A toy's open gearbox needs a lid that holds its motor down; 100,000 a year. From the upright main shaft's axis, with height 0 at the joint face and y toward the motor, it must steady that shaft (Ø1.5, top 3, gear to −0.5) and Ø2 gear pins at −10.3/3.8 (top 0.7, gear to −3.4) and 0/11 (top 5.2), clear a Ø17.4 crown gear on the second pin up to 2.6, and fit Ø2.4 dowels, 6 high, at 10.4/−3.8 and −13/25.3, and bosses for 2 mm screws at 2.5/−11.7 and ±14/37. The motor lies along y at height 4.4: Ø6.3 pinion from y 14 to 20, Ø6.1 boss ending at y 23, then a Ø20.1 can, 15.1 high over its flats and 25 long, with a 3 mm foam pad on top; a contact strip with Ø1.6 pegs at ±12/29.4 must be held down at −4.5; gear forces reach 4 N. The gear room to be closed has a radius of 9.3 round each of the three upright axes, and runs on 18.8 wide from the second pin to y 21.6; behind it a saddle 8.6 wide rises to 4.2 and holds the lower half of the motor's boss.

Acetal suits a lid in which a steel shaft turns. It is moulded with all hollows open downward, so no slides are needed.

- The plate is 1.4 thick, with a hood over the crown gear, a tunnel over the pinion and a strap over the can.
- The strap leaves 2 mm for the 3 mm pad, which is squeezed by a third and presses the can down. Half a seat closes round the motor's boss.
- Only the front dowel locates the lid, in a 2.5 hole. The rear one has a slot 2.5 by 2.9 that points at the front dowel, so it stops rotation without fighting the spacing.
- The gear pins get 2.2 holes for the same reason. The main shaft runs in 1.6.
- Every hole for a dowel, pin, peg or shaft has a 0.5 lead-in, because the lid goes on blind.
- Bosses reach down over the gears and keep them on their shafts, and two more press on the contact strip.

The model, in CadQuery:

```python
"""Gearbox cover. It bears the upper ends of the shafts, shuts the motor's boss in, presses its can into the cradle through the pad, and holds the bridge contact down. The joint face lies at z = 34.6"""

import math
import cadquery as cq

DRAFT = 0.6
WALL = 1.4
SIDES = (1, -1)
RUN = 0.2  # play of moulded bearings, on the diameter
SHAFT_D = 2
FREE_D = 2.1
LEAD_IN = 0.5
SHAFT_Z = (10.5, 37.6)
SHAFT_FLATS = 1.5
MODULE = 0.5
PINION, GEAR = (10, 0.3), (34, -0.3)  # of all three spur stages, which keep a contact ratio of 1 with 0.23 of play; the motor has the same pinion
CROWN_DISC_D = 17.4
CENTRES, LAY_ANGLE = MODULE * (PINION[0] + GEAR[0]) / 2, 160
CROWN_AT, LAY_AT = (0, CENTRES), (CENTRES * math.cos(math.radians(LAY_ANGLE)), CENTRES * math.sin(math.radians(LAY_ANGLE)))
GEAR_W = 2
LAY_Z = (26.2, 29.2)  # underside of the pinion, of the wheel
MAIN_Z = (29.1, 32.1)
GEAR_PIN_L, LAY_PIN_Z, CROWN_PIN_Z = 12, 23.3, 27.8
MOTOR_Y, MOTOR_Z = 23, 39
MOTOR_D = 20.1
MOTOR_FLATS = 15.1
MOTOR_L = 25
MOTOR_BOSS = 6.1
SADDLE_W, SADDLE_R = 8.6, MOTOR_BOSS / 2 + 0.02  # chassis and cover close round the motor's boss
PAD_GAP = 2
GEAR_ROOM_R, COVER_Z, HOOD_Z, TUNNEL_Z = 9.3, 34.6, 37.5, 42.6
BAY_WALL = 1.2
BAY_ROOF_Z = 28.5
BAY_TOP = BAY_ROOF_Z + BAY_WALL
STRAP_Y = (28, 42)
TUNNEL_Y = 13.5
DOWELS = [(10.4, -3.8), (-13, 25.3)]
DOWEL_D = 2.4
DOWEL_HOLE_D, DOWEL_SLOT = DOWEL_D + RUN / 2, 0.4  # the front one locates the cover; the rear one's hole is a slot, longer by so much
PIN_STEADY_D = SHAFT_D + RUN  # the chassis places the gear pins, and these holes in the cover steady their tips
HUB_D = 4.2
STRIP_T = 0.4
BRIDGE_PEG = (12, 29.4)
PEG_D = 1.6
CLEAR_D = 2.3
COVER_SCREWS, COVER_EAR = [(2.5, -11.7), (14, 37), (-14, 37)], 2.4


def rib(x0, x1, y0, y1, z0, z1, draft=DRAFT):
    """The outline at z0, drawn to z1 and narrowing on the way."""
    outline = cq.Workplane("XY", origin=((x0 + x1) / 2, (y0 + y1) / 2, z0)).rect(x1 - x0, y1 - y0)
    return outline.extrude(z1 - z0, taper=draft) if draft else outline.extrude(z1 - z0)


def post(at, d, z0, z1, draft=DRAFT):
    """A round boss or hole from z0 to z1, where it is narrowest and d across."""
    height, base, way = abs(z1 - z0), cq.Vector(at[0], at[1], z0), cq.Vector(0, 0, z1 - z0)
    if not draft:
        return cq.Workplane(obj=cq.Solid.makeCylinder(d / 2, height, base, way))
    return cq.Workplane(obj=cq.Solid.makeCone(d / 2 + height * math.tan(math.radians(draft)), d / 2, height, base, way))


def lead_in(at, d, z, way, size=LEAD_IN):
    """The countersink of a hole d across that opens at z and runs on up (way 1) or down (-1)."""
    return cq.Workplane(obj=cq.Solid.makeCone(d / 2 + size, d / 2 - 0.1, size + 0.1, cq.Vector(at[0], at[1], z), cq.Vector(0, 0, way)))


def trough(radius, top, u0, u1, lean=1.5):
    """A prism along x with a round bottom about the x axis and sides that open up to the height top; below the axis if top is negative."""
    wide = radius + abs(top) * math.tan(math.radians(lean))
    return (
        cq.Workplane("YZ", origin=(u0, 0, 0))
        .moveTo(-radius, 0)
        .threePointArc((0, -math.copysign(radius, top)), (radius, 0))
        .lineTo(wide, top)
        .lineTo(-wide, top)
        .close()
        .extrude(u1 - u0)
    )


def boss_seat(way):
    """Half of the seat for the motor's boss, open upward (1) or downward (-1)."""
    seat = trough(SADDLE_R, way * 6, MOTOR_Y - 3, MOTOR_Y + 1, 1)
    return seat.rotate((0, 0, 0), (0, 0, 1), 90).translate((0, 0, MOTOR_Z))


def over_motor(grow, y0, y1):
    """The upper outline of the motor and its pad, grown, with sides that run down past the cover."""
    arched = trough(MOTOR_D / 2 + grow, -6, y0, y1, 1).rotate((0, 0, 0), (0, 0, 1), 90).translate((0, 0, MOTOR_Z))
    return arched.cut(rib(-20, 20, 0, 60, MOTOR_Z + MOTOR_FLATS / 2 + PAD_GAP - RUN + grow, 60, 0))


def cover_hollows():
    """Room for the crown gear, the motor's pinion, the saddle, the motor's boss and its can, all open downward."""
    half, end = SADDLE_W / 2 + RUN, MOTOR_Y - WALL
    return [
        post(CROWN_AT, CROWN_DISC_D + 0.8, COVER_Z - 1, HOOD_Z),
        rib(-GEAR_ROOM_R, GEAR_ROOM_R, CROWN_AT[1], end, COVER_Z - 1, HOOD_Z),
        rib(-half, half, TUNNEL_Y, end - 0.1, COVER_Z - 1, TUNNEL_Z),
        rib(0.1 - half, half - 0.1, end - 1, MOTOR_Y + 1, COVER_Z - 1, MOTOR_Z - 0.1, 0),
        boss_seat(-1),
        over_motor(RUN, MOTOR_Y - 0.05, MOTOR_Y + MOTOR_L),
    ]


def cover_seats():
    """Holes for the front dowel, the main shaft, the gear pins and the pegs of the bridge contact: place, diameter, mouth, end."""
    return [
        (DOWELS[0], DOWEL_HOLE_D, COVER_Z, COVER_Z + WALL),
        ((0, 0), SHAFT_FLATS + FREE_D - SHAFT_D, MAIN_Z[1] + GEAR_W + 0.3, SHAFT_Z[1] + 0.6),
        (LAY_AT, PIN_STEADY_D, LAY_Z[1] + GEAR_W + 0.2, LAY_PIN_Z + GEAR_PIN_L + 0.2),
        (CROWN_AT, PIN_STEADY_D, HOOD_Z - 0.2, CROWN_PIN_Z + GEAR_PIN_L + 0.2),
        *[((side * BRIDGE_PEG[0], BRIDGE_PEG[1]), PEG_D + RUN, BAY_TOP + STRIP_T, BAY_TOP + 3) for side in SIDES],
    ]


def dowel_slot():
    """It points at the front dowel, so that the rear one only keeps the cover from turning, and has a lead-in below."""
    (x0, y0), (x1, y1) = DOWELS
    mouth = cq.Plane(origin=(x1, y1, COVER_Z), xDir=(x0 - x1, y0 - y1, 0), normal=(0, 0, 1))
    wide = DOWEL_HOLE_D + 2 * LEAD_IN
    slot = cq.Workplane(mouth).slot2D(DOWEL_SLOT + DOWEL_HOLE_D, DOWEL_HOLE_D).extrude(WALL)
    return slot.union(cq.Workplane(mouth).slot2D(DOWEL_SLOT + wide, wide).extrude(LEAD_IN + 0.1, taper=45))


def cover_holes():
    return [dowel_slot(), *[post(at, d, mouth, end, 0).union(lead_in(at, d, mouth, 1)) for at, d, mouth, end in cover_seats()]]


top, tunnel = COVER_Z + WALL, SADDLE_W / 2 + RUN + WALL
shafts = cover_seats()[1:]

# plate
cover = cq.Workplane("XY", origin=(0, 30.5, COVER_Z)).rect(28.4, 23.4).extrude(WALL).edges("|Z").fillet(2)
cover = cover.union(cq.Workplane("XY", origin=(0, 15, COVER_Z)).rect(2 * GEAR_ROOM_R + 3, 28.4).extrude(WALL))
for at in [(0, 0), LAY_AT, CROWN_AT]:
    cover = cover.union(post(at, 2 * (GEAR_ROOM_R + BAY_WALL), COVER_Z, top, 0))
for at in [*COVER_SCREWS, *DOWELS]:
    cover = cover.union(post(at, 2 * 2.9, COVER_Z, top, 0))

# hoods, hubs and screw ears
for raised in [
    post(CROWN_AT, 2 * (GEAR_ROOM_R + BAY_WALL) - 0.2, top, HOOD_Z + WALL),
    rib(-GEAR_ROOM_R - WALL, GEAR_ROOM_R + WALL, CROWN_AT[1], MOTOR_Y - 0.1, top, HOOD_Z + WALL),
    rib(-tunnel, tunnel, TUNNEL_Y - WALL, MOTOR_Y - 0.15, top, TUNNEL_Z + WALL),
    over_motor(WALL, 20, 50).intersect(rib(-13, 13, *STRAP_Y, top, 52)),
    *[post(at, HUB_D + 0.6, top, end + 1) for at, _, _, end in shafts if end + 1 > top],
    *[post(at, 5.4, top, COVER_Z + COVER_EAR) for at in COVER_SCREWS],
]:
    cover = cover.union(raised)

for hollow in cover_hollows():
    cover = cover.cut(hollow)

# bosses below, down to the mouths of the seats
for at, _, mouth, _ in shafts:
    cover = cover.union(post(at, HUB_D - 0.4, HOOD_Z if at == CROWN_AT else COVER_Z, mouth))

for hole in [*cover_holes(), *[post(at, CLEAR_D, 30, 40, 0) for at in COVER_SCREWS]]:
    cover = cover.cut(hole)

result = cover
```
